A rubber track with forged steel cores every 60 mm needs a wheel to drive it at 1 m/s from a shaft that turns at 100 rpm. Each core's bare saddle is 26 mm long along the track, with round ends of 5 mm radius, and the openings between saddles are 11 mm wide. The pitch line lies 4 mm outside the saddles' running face. The wheel sits on a hub with a 44 mm pilot and four M8 threads on a 70 mm circle; with those screws out it must turn freely on the pilot, so the robot can be pushed. Torque is 57 N m rated and 140 at the peak, in both directions, with grit and water in the mesh. We use 120 a year.

One metre a second at 100 rpm is 600 mm a turn, so ten teeth. That puts the pitch circle at a 95.5 mm radius and the roots, where the saddles lie, at 91.5. The teeth reach out to 103.

The plate is 8 mm thick, which leaves 1.5 mm of play on each side in the 11 mm openings. Straight flanks meet the cores' round ends at 25 degrees, the same on both faces of a tooth, so it drives equally in reverse. If one tooth takes the whole pull, 659 N square to the flank, on 8 mm of width, gives 780 MPa of contact stress, and the peak 1,220. Soft steel would wear quickly at that, so I laser-cut C45 and harden it.

The bore is 44.3 mm, a running fit on the pilot. Ten 32 mm holes under the teeth take off about half a kilogram.

CAD program (build123d, mm):

```python
"""Sprocket. Tooth 1 points along x. The cores' saddles lie on the roots and the flanks push their round ends, steel on steel."""

import math
from build123d import *

CLEAR = {3: 3.4, 4: 4.5, 5: 5.5, 6: 6.6, 8: 9, 10: 11, 12: 13}  # clearance holes, ISO 273
CARCASS = 8
CORE_L, CORE_R = 26, 5  # a forged steel core lies across the track at each pitch, inside the cords; its bare saddle has round ends
TEETH, TOOTH_PITCH, TOOTH_H = 10, 60, 11.5
PRESSURE_ANGLE, TOOTH_PLAY, TOOTH_TIP_R = 25, 0.5, 5  # a flank meets a core's round end at this angle
SPROCKET_R = round(TEETH * TOOTH_PITCH / math.tau, 1) - CARCASS / 2
SPROCKET_T = 8
HUB_D = 44
HUB_PCD = 70
Z = Vector(0, 0, 1)
CUT = Mode.SUBTRACT


def holes(d, spots, way=Z, reach=5):
    """Holes along way, reaching as far to either side of each spot."""
    with Locations(*[Plane(spot, z_dir=way) for spot in spots]):
        Cylinder(d / 2, 2 * reach, mode=CUT)


def ring_of(r, count, start=0):
    return [(r * math.cos(a), r * math.sin(a)) for a in (math.radians(start + 360 * k / count) for k in range(count))]


def swung(point, angle):
    return Vector(point).rotate(Axis.Z, angle)


half = 180 / TEETH * (1 - (CORE_L - 2 * CORE_R) / TOOTH_PITCH)
push = swung((0, 1), half - PRESSURE_ANGLE)
touch, flank = swung((SPROCKET_R + CARCASS / 2, 0), half) - push * (CORE_R + TOOTH_PLAY), swung(push, -90)
root, tip = touch - flank * CARCASS, touch + flank * 2 * TOOTH_H
with BuildPart() as sprocket:
    with BuildSketch() as outline:
        Circle(SPROCKET_R)
        with PolarLocations(0, TEETH):
            Polygon((root.X, -root.Y), (tip.X, -tip.Y), (tip.X, tip.Y), (root.X, root.Y), align=None)
        Circle(SPROCKET_R + TOOTH_H, mode=Mode.INTERSECT)
        fillet([v for v in outline.vertices() if Vector(v).length > SPROCKET_R + 1 and abs(v.Y) > 1], TOOTH_TIP_R)
        fillet([v for v in outline.vertices() if Vector(v).length < SPROCKET_R + 1], 2)
    extrude(amount=SPROCKET_T)
    holes(HUB_D + 0.3, [(0, 0)], reach=SPROCKET_T)
    holes(CLEAR[8], ring_of(HUB_PCD / 2, 4, 45), reach=SPROCKET_T)
    holes(32, ring_of(66, TEETH), reach=SPROCKET_T)

result = sprocket.part
```
